Keep a 22 kg battery from hopping out of its tray when the robot drives onto pipe rails. Two hold-downs share the job, 100 mm either side of the battery's middle; design one.

Datum: battery centre line, top of the tray's flange. The battery is 180 mm across, and its top is 142.5 mm up. A 6 mm foam pad, 100 mm long and 30 mm wide, lies between battery and hold-down and should be squeezed to 4 mm. M5 screws go down into fixed nuts at 117 mm either side of centre; the welded frame may put these a millimetre out. The deck is 173 mm above the flange. Handles and a fuse cap leave free the band from 17 to 142 mm off the battery's middle.

Allow 50 N upward on each. The air is damp. 100 a year.

The hold-down has to bridge the battery and come off with two screws. A hat-shaped strap of 2 mm DC01 steel, laser cut, bent four times and zinc plated, does that in one piece.

It is 30 mm wide, like the pad, and stays well inside the free band. The legs stand 2.5 mm clear of the battery each side, so it drops over easily. The underside of the top is 146.5 mm above the flange: 142.5 mm of battery plus 4 mm of squeezed foam.

With 50 N spread by the pad, the top bends with about 25 × 0.0685 = 1.7 N m. Over a 20 mm³ section that is about 86 MPa, even without help from the corners.

The feet reach out to 128 mm. Their 7 mm holes give the M5 screws 1 mm of shift each way for the frame's scatter.

The part in CadQuery (millimetres):

```python
"""Battery strap. z = 0 is the tray's flange."""

import cadquery as cq

WHEEL_D = 250
AXLE_Z = WHEEL_D / 2
BLOCK_HEIGHT = 36.5
CASTOR_X = 228
TUBE = 40
PAD = 12
FRAME_Z = AXLE_Z + BLOCK_HEIGHT + PAD
FRAME_TOP = FRAME_Z + TUBE
BATTERY, BATTERY_X, BATTERY_Z, MAT, STRAP_WIDTH = (180, 380, 205), 345, 150, 3, 30
TRAY = 2
TRAY_REACH = 128
TRAY_SCREW_X = BATTERY_X - CASTOR_X
STRAP_GAP = 4
STRAP_RISE = BATTERY_Z + MAT + BATTERY[2] + STRAP_GAP - FRAME_TOP - TRAY
BOTH = (-1, 1)

inside = BATTERY[0] / 2 + 2.5
outside = inside + TRAY
section = [
    (-TRAY_REACH, 0),
    (-inside, 0),
    (-inside, STRAP_RISE),
    (inside, STRAP_RISE),
    (inside, 0),
    (TRAY_REACH, 0),
    (TRAY_REACH, TRAY),
    (outside, TRAY),
    (outside, STRAP_RISE + TRAY),
    (-outside, STRAP_RISE + TRAY),
    (-outside, TRAY),
    (-TRAY_REACH, TRAY),
]


def at_bend(edge):
    """True for the edges at the legs, False for those at the strap's ends."""
    return abs(edge.Center().x) < outside + TRAY


strap = cq.Workplane("XZ").polyline(section).close().extrude(STRAP_WIDTH / 2, both=True)
# inside of the bends, then outside
strap = strap.edges("|Y exc (<Z or >Z)").filter(at_bend).fillet(TRAY)
strap = strap.edges("|Y and (<Z or >Z)").filter(at_bend).fillet(2 * TRAY)
strap = (
    strap.copyWorkplane(cq.Workplane("XY", origin=(0, 0, TRAY)))
    .pushPoints([(s * TRAY_SCREW_X, 0) for s in BOTH])
    .hole(7, TRAY)
)

result = strap
```
